Beside each pivot of a drone's tilting cradle, servo leads need a guarded place to lie and be tied. This tray provides it. x is measured outward from the aircraft's middle, z up from the feet.

Below is a bar with its flat top at z = 194, from x = 188 to 306. It is 82 mm wide, centred on y = 0, and widens to 101 mm from x = 299 outward. Its outer face then slopes down and out, 20° from plumb, with M4 threads at y = -28, 0 and 28, at (x 314.6, z 170.8) and (309.8, 184.0). A bearing block stands on your tray with its base at z = 196. Four M4 screws pass through to the bar at x = 193 and 206, y = ±12. The block's foot, 20 mm wide, reaches down inboard of x = 187.5.

A servo sits beside the block, from x = 180 to 218 and y = -80 to -26, its underside at z = 200. Shield it from below. Rain and grit are normal. 400 a year.

The gap between block and bar is 2 mm, so the tray is 2 mm 5052 sheet, laser-cut, bent and anodised. The block's load mainly squeezes it, and its four 4.5 mm holes let the M4 screws through.

The floor follows the bar's top and bends down over the sloping outer face, where six more screws hold it. Walls turned up by 16 mm, at y = ±42, make a channel for the leads. The wall on the servo's side starts only at x = 244, so it stays clear of the servo.

Under the servo, the floor widens into a shelf that reaches y = -88 and x = 222. Its edges are turned down, which stiffens it and leaves the space above free. A notch 30 mm wide at the inboard edge lets the block's foot pass. Holes of 3.2 mm in walls and lips take cable ties.

CAD program (build123d, mm):

```python
"""Side tray. A channel with a flange for the cross bar and a shelf under the tilt servo; x and z are the aircraft's."""

from math import cos, radians, sin
from build123d import *

CLEAR = {2.5: 2.9, 3: 3.4, 4: 4.5, 5: 5.5}
SKID_X = 356
LEG_LEAN = 20
FOOT_D = 44
SKID_Z, LEAN = FOOT_D / 2, radians(LEG_LEAN)
CLAMP_EAR = 5
SIDE_Z, SIDE_T, SIDE_IN, SIDE_HALF, SIDE_WALL, SIDE_OUT, SHELF = 196, 2, 176, 42, 16, 296, (222, 88)
BAR_T = 7
BAR_FOOT = 145
BAR_IN = 188
FLANGE_SCREWS = [(y, s) for y in (-28, 0, 28) for s in (154, 168)]
GEAR_X = 161
GEAR_W = 10
BLOCK_X = GEAR_X + GEAR_W + 1
BLOCK_SCREWS = [(x, y) for x in (21, 34) for y in (-12, 12)]
LOCK_FOOT = 10
UP = (0, 0, 1)
DOWN = (0, 0, -1)
IN = (-1, 0, 0)
LEFT = (0, 1, 0)
RIGHT = (0, -1, 0)
ON = (Align.CENTER, Align.CENTER, Align.MIN)
CUT = Mode.SUBTRACT


def at(point, up=UP):
    """The place at a point whose z axis points that way."""
    return Plane(point, z_dir=up).location


def rounded(*corners):
    """A polygon through (x, y) or (x, y, radius) corners."""
    face = Face(Wire.make_polygon([c[:2] for c in corners]))
    for c in corners:
        if len(c) > 2:
            face = face.fillet_2d(c[2], [face.vertices().sort_by_distance(c[:2])[0]])
    return face if face.normal_at().Z > 0 else -face


def beside(path, away, closed=False):
    """The corners of a path that runs so far to the left of this one."""
    points, out = [Vector(*p[:2]) for p in path], []
    for k, p in enumerate(points):
        ways = [(b - a).normalized() for a, b, there in ((points[k - 1], p, k or closed), (p, points[(k + 1) % len(points)], closed or k + 1 < len(points))) if there]
        mitre = (ways[0] + ways[-1]) / (1 + ways[0].dot(ways[-1]))
        out.append((p.X - away * mitre.Y, p.Y + away * mitre.X))
    return out


def bent(path, t, radius):
    """The section of a sheet whose middle follows the path, with one inside bend radius."""
    turns = [0, *(1 if (b[0] - a[0]) * (c[1] - b[1]) > (b[1] - a[1]) * (c[0] - b[0]) else -1 for a, b, c in zip(path, path[1:], path[2:])), 0]
    left, right = ([(*p, radius + t * (turn != side)) if turn else p for p, turn in zip(beside(path, side * t / 2), turns)] for side in (1, -1))
    return rounded(*right, *left[::-1])


def drill(points, along, d, depth):
    """Holes that start at the points."""
    with Locations(*[at(p, along) for p in points]):
        Cylinder(d / 2, depth, align=ON, mode=CUT)


def leg_point(s, out):
    """(x, z) of the point so far up a right leg and so far outboard of its axis."""
    return SKID_X - s * sin(LEAN) + out * cos(LEAN), SKID_Z + s * cos(LEAN) + out * sin(LEAN)


def leg_corner(z, out):
    """The same, by its height."""
    return leg_point((z - SKID_Z - out * sin(LEAN)) / cos(LEAN), out)


LEG_IN = (-cos(LEAN), 0, -sin(LEAN))


def flange_points(holes, out):
    return [(leg_point(s, out)[0], y, leg_point(s, out)[1]) for y, s in holes]


t, z, out, flat = SIDE_T, SIDE_Z - SIDE_T / 2, CLAMP_EAR + BAR_T + SIDE_T / 2, SIDE_HALF - 2 * SIDE_T
wall, lip = SIDE_HALF - t / 2, SIDE_Z - SIDE_WALL - t
with BuildPart() as p:
    with BuildSketch(Plane.XZ):
        add(bent([(SIDE_IN, z), leg_corner(z, out), leg_point(BAR_FOOT + 1, out)], t, t))
    extrude(amount=flat, both=True)
    with BuildSketch(Plane.XY.offset(SIDE_Z - t)):
        add(rounded((SIDE_IN, 0), (SIDE_IN, 2 * t - SHELF[1]), (SHELF[0] - 2 * t, 2 * t - SHELF[1]), (SHELF[0] - 2 * t, 0)))
    extrude(amount=t)
    for x0, x1, path in ((SIDE_IN, SIDE_OUT, [(0, z), (wall, z), (wall, SIDE_Z + SIDE_WALL)]), (SHELF[0] + SIDE_WALL + 6, SIDE_OUT, [(0, z), (-wall, z), (-wall, SIDE_Z + SIDE_WALL)]),
                         (SIDE_IN, SHELF[0] - 3 * t, [(0, z), (t / 2 - SHELF[1], z), (t / 2 - SHELF[1], lip)])):
        extrude(Plane.YZ.offset(x0) * bent(path, t, t), amount=x1 - x0)
    extrude(Plane.XZ.offset(SIDE_HALF + 4) * bent([(SIDE_IN, z), (SHELF[0] - t / 2, z), (SHELF[0] - t / 2, lip)], t, t), amount=SHELF[1] - 3 * t - SIDE_HALF - 4)
    with Locations((SIDE_IN, 0, z)):
        Box(2 * (BAR_IN - SIDE_IN), 2 * (LOCK_FOOT + 5), t, mode=CUT)  # the block's foot passes here
    drill(flange_points(FLANGE_SCREWS, out + t / 2), LEG_IN, CLEAR[4], t)
    drill([(BLOCK_X + x, y, SIDE_Z) for x, y in BLOCK_SCREWS], DOWN, CLEAR[4], t)
    drill([(x, -SIDE_HALF, SIDE_Z + 10) for x in (236, 261, 286)], LEFT, 3.2, 2 * SIDE_HALF)  # for cable ties
    drill([(211, SIDE_HALF, SIDE_Z + 10)], RIGHT, 3.2, t)
    drill([(x, -SHELF[1], lip + 6) for x in (186, 206)], LEFT, 3.2, t)
    drill([(SHELF[0], y, lip + 6) for y in (-73, -55)], IN, 3.2, t)

result = p.part
```
